- Job: anchors a bolted fitting on a boat's plastic shell from the hidden side.
- Ten per boat, 200 a year: six under a 5 mm deck, four behind a 12 mm transom.
- Each fitting has two M8 bolts, 60 apart, put in from outside. They reach 9 to 13 past the shell's inner face.
- Nobody can hold a nut inside once the boat is closed.
- Worst pull: 460 N on each bolt, under the feet of a sensor arch. The guards at the stern mostly push against the transom.
- The shell is soft plastic and must not be crushed or pulled through.
- Damp, salty air.

The bolts go in blind, so the thread has to be in the piece itself, and the piece has to stay put. That means a plate with two tapped M8 holes and a flat face to glue to the shell.

I make it 10 mm thick in 6061. The shortest bolt still gets 9 mm of thread, ample for 460 N. The longest comes out at the back, so the holes go right through.

The face is 100 × 50 mm. 920 N over that area is under 0.2 MPa on the plastic. A 16 mm washer under each bolt would press with over 3 MPa. The corners are rounded 10 mm, so no sharp point digs into the shell when it flexes.

One size serves all ten places. With 200 a year, a single laser program and one drilling jig are worth having.

The part in build123d (millimetres):

```python
"""Backing plate."""

from collections import namedtuple
from build123d import *

TOP = (Align.CENTER, Align.CENTER, Align.MAX)
TAP_DRILL = {3: 2.5, 4: 3.3, 5: 4.2, 6: 5, 8: 6.8, 10: 8.5, 12: 10.2, 16: 14.5}
Holes = namedtuple("Holes", "places d depth thread sink reamed", defaults=(0, 0, False))


def grid(xs, ys, z=0):
    return [Pos(x, y, z) for x in xs for y in ys]


def raised(places, by):
    return [place * Pos(Z=by) for place in places]


def drill(*groups):
    """Cuts holes into the part that is being built."""
    for holes in groups:
        with Locations(*raised(holes.places, 0.5)):
            Cylinder((TAP_DRILL[holes.d] if holes.thread else holes.d) / 2, holes.depth + 0.5, align=TOP, mode=Mode.SUBTRACT)
            if holes.thread:
                Cylinder(holes.d / 2, holes.thread + 0.5, align=TOP, mode=Mode.SUBTRACT)
            if holes.sink:
                Cone(0, holes.sink / 2 + 0.5, holes.sink / 2 + 0.5, align=TOP, mode=Mode.SUBTRACT)


BOLT_PAIR = grid((-30, 30), (0,))
BACKING = (100, 50, 10)  # tapped plates bonded behind the fittings
BACKING_HOLES = Holes(BOLT_PAIR, 8, BACKING[2], BACKING[2])

with BuildPart() as plate:
    with BuildSketch():
        RectangleRounded(*BACKING[:2], 10)
    extrude(amount=-BACKING[2])
    drill(BACKING_HOLES)

result = plate.part
```
